Each motor pod of a drone shows a white position light through its wall, and the window must pass the light while keeping spray out. The pod is a tube of 88 mm outside and 84 inside; with its axis as datum and x outward, the window is 23 mm wide and 36 high with 3.5 mm corners, centred at mid-height. Four 2.4 mm holes for tapping screws lie at 21 degrees to each side of x, 15 mm above and below the middle. Behind the window goes a circuit board of 22 × 36 × 1.6 mm with its lamps facing out. End plates limit the inside to 18.7 mm above and below the middle. The production run is 300 a year.

The piece is both window and board holder. Natural PA12 lets light through diffusely when it is thin, and sintering gives the curved flange and ribs without a mould, so I use it unpainted.

A block of 22.5 × 35.5 mm fills the window and stands 0.4 mm proud of the pod. Behind it a flange 39 mm wide follows the 84 mm bore and is bedded in sealant. It reaches 18.4 mm up and down, 0.3 short of the end plates. Above and below the window it therefore laps the wall by only 0.4 mm, too little to seal on. So I have the block's edges coated too before the lens is screwed in: elastic sealant fills the 0.25 mm gap round the block through the full 2 mm of the wall, and what comes out in front is wiped off.

A pocket behind the face gives the lamps room and leaves 2 to 2.9 mm of nylon to shine through. The board rests against the back between two ribs, with 0.3 mm a side, and is glued there, as the ribs don't keep it from dropping back into the pod. The ribs also give depth for the four 1.7 mm pilot holes, which end blind inside them, so the screws open no path for water.

The model, in CadQuery:

```python
"""Pod lens. Bedded in elastic sealant, which also fills the gap round the block in the window.
The light board is glued on between two ribs, in which the screws' holes end."""

import math
import cadquery as cq


def polar(r, degrees):
    return r * math.cos(math.radians(degrees)), r * math.sin(math.radians(degrees))


def radial(r, degrees, z=0):
    """The mouth of a hole or the seat of a screw, with z along the outward normal."""
    return cq.Plane((*polar(r, degrees), z), (0, 0, 1), (*polar(1, degrees), 0))


POD_D, POD_BORE, POD_H = 88, 84, 54
PLATE_LIP = 2
PLATE_H = 10.3
MOTOR_FACE = POD_H / 2 + PLATE_LIP
WINDOW_W, WINDOW_H, WINDOW_R = 23, 36, 3.5
LENS_BACK, LIGHT_BOARD = 35.5, (22, 36, 1.6)
LENS_SCREWS = [radial(POD_D / 2, a, z) for a in (-21, 21) for z in (-15, 15)]


def bore(plane, d, depth):
    """A flat-bottomed hole under the plane given."""
    return cq.Workplane(plane).circle(d / 2).extrude(-depth)


def slab(x, y, z):
    """A box between the limits given."""
    return cq.Workplane("XY", origin=(x[0], y[0], z[0])).box(
        x[1] - x[0], y[1] - y[0], z[1] - z[0], centered=False
    )


high, rib = MOTOR_FACE - PLATE_H - 0.3, 2
block = (
    cq.Workplane("YZ", origin=(LENS_BACK, 0, 0))
    .rect(WINDOW_W - 0.5, WINDOW_H - 0.5)
    .extrude(12)
    .edges("|X")
    .fillet(WINDOW_R)
    .intersect(cq.Workplane("XY").circle(POD_D / 2 + 0.4).extrude(POD_H / 2, both=True))
)
between_ribs = LIGHT_BOARD[0] / 2 + 0.3
flange = (
    cq.Workplane("XY")
    .circle(POD_BORE / 2)
    .extrude(high, both=True)
    .intersect(slab((LENS_BACK - rib, LENS_BACK - rib + 20), (-19.5, 19.5), (-30, 30)))
    .cut(slab((LENS_BACK - 2 * rib, LENS_BACK), (-between_ribs, between_ribs), (-30, 30)))
)
lens = block.union(flange).cut(slab((LENS_BACK, POD_BORE / 2 - 0.5), (-9, 9), (-16, 16)))
for screw in LENS_SCREWS:
    lens = lens.cut(bore(screw, 1.7, 7))

result = lens
```
